The back of a boring machine's air compartment has to tie its two legs together and still let a fitter reach the valves. Positions are from the machine's middle and from the ground.
- The legs' walls are 840 mm apart. The table frame lies at height 730 mm.
- The compartment's floor sheet has its underside at 100 mm and ends 8 mm short of the panel's outer face. The panel must carry its rear edge.
- A removable cover, 600 x 380 mm, is centred at height 400 mm. Its six M5 screws sit at 0 and 290 mm either side of the middle, 180 mm above and below the cover's centre.
- Two conduits to the moving heads leave through M25 glands, 150 mm either side of the middle at height 165 mm.
- The workshop air is full of wood dust.
- Make 300 a year.

I make the panel from one piece of 2 mm S235, laser cut, folded, welded between the legs and powder coated. Top and bottom are folded in by 30 mm. The lips stiffen the long edges, and the lower one is also the shelf for the floor, which laps it by 22 mm.

The opening is 560 x 340 mm with 20 mm corners. It leaves the cover a 20 mm lap all round, with the screws in the middle of that lap. Strips 140 mm wide remain at the sides, 160 mm above and 132 mm below, so the panel still works as a closed frame between the legs.

The cover comes off for service, and M5 would have only 2.5 turns in this sheet. The six holes are 6.4 mm, for self-clinching nuts. The gland holes are 25.5 mm and end 32 mm below the cover's edge, so the glands don't get in its way.

The part in CadQuery (millimetres):

```python
"""Rear panel. Folded in at top and bottom; the floor's rear edge lies on its lower lip. y = 0 is the panel's outer face"""

import cadquery as cq

PASS_PLAY = 0.5
BASE_W = 1180
BASE_H = 730
LEG_W = 170
PANEL_T = 2
BAY_W = BASE_W - 2 * LEG_W
APRON_Z = 98
APRON_LIP = 30
HATCH_W, HATCH_H, HATCH_R, HATCH_Z, HATCH_LAP = 560, 340, 20, 400, 20  # opening to the air valves
HATCH_SCREWS = [(i * (HATCH_W + HATCH_LAP) / 2, j * (HATCH_H + HATCH_LAP) / 2) for i in (-1, 0, 1) for j in (-1, 1)]
LARGE_THREAD = 25
REAR_GLANDS = [(-150, 165), (150, 165)]
CLINCH_HOLE = 6.4  # for self-clinching nuts M5

bend = 2 * PANEL_T  # outside radius; the inside radius is PANEL_T
panel = (
    cq.Workplane("YZ", origin=(-BAY_W / 2, 0, 0))
    .moveTo(-APRON_LIP, APRON_Z)
    .lineTo(-bend, APRON_Z)
    .tangentArcPoint((0, APRON_Z + bend), relative=False)
    .lineTo(0, BASE_H - bend)
    .tangentArcPoint((-bend, BASE_H), relative=False)
    .lineTo(-APRON_LIP, BASE_H)
    .lineTo(-APRON_LIP, BASE_H - PANEL_T)
    .lineTo(-bend, BASE_H - PANEL_T)
    .tangentArcPoint((-PANEL_T, BASE_H - bend), relative=False)
    .lineTo(-PANEL_T, APRON_Z + bend)
    .tangentArcPoint((-bend, APRON_Z + PANEL_T), relative=False)
    .lineTo(-APRON_LIP, APRON_Z + PANEL_T)
    .close()
    .extrude(BAY_W)
)

hatch = (
    cq.Workplane("XZ", origin=(0, 0, HATCH_Z))
    .rect(HATCH_W - 2 * HATCH_R, HATCH_H - 2 * HATCH_R)
    .offset2D(HATCH_R)
    .extrude(PANEL_T)
)
screws = (
    cq.Workplane("XZ", origin=(0, 0, HATCH_Z))
    .pushPoints(HATCH_SCREWS)
    .circle(CLINCH_HOLE / 2)
    .extrude(PANEL_T)
)
glands = (
    cq.Workplane("XZ")
    .pushPoints(REAR_GLANDS)
    .circle((LARGE_THREAD + PASS_PLAY) / 2)
    .extrude(PANEL_T)
)

result = panel.cut(hatch).cut(screws).cut(glands)
```
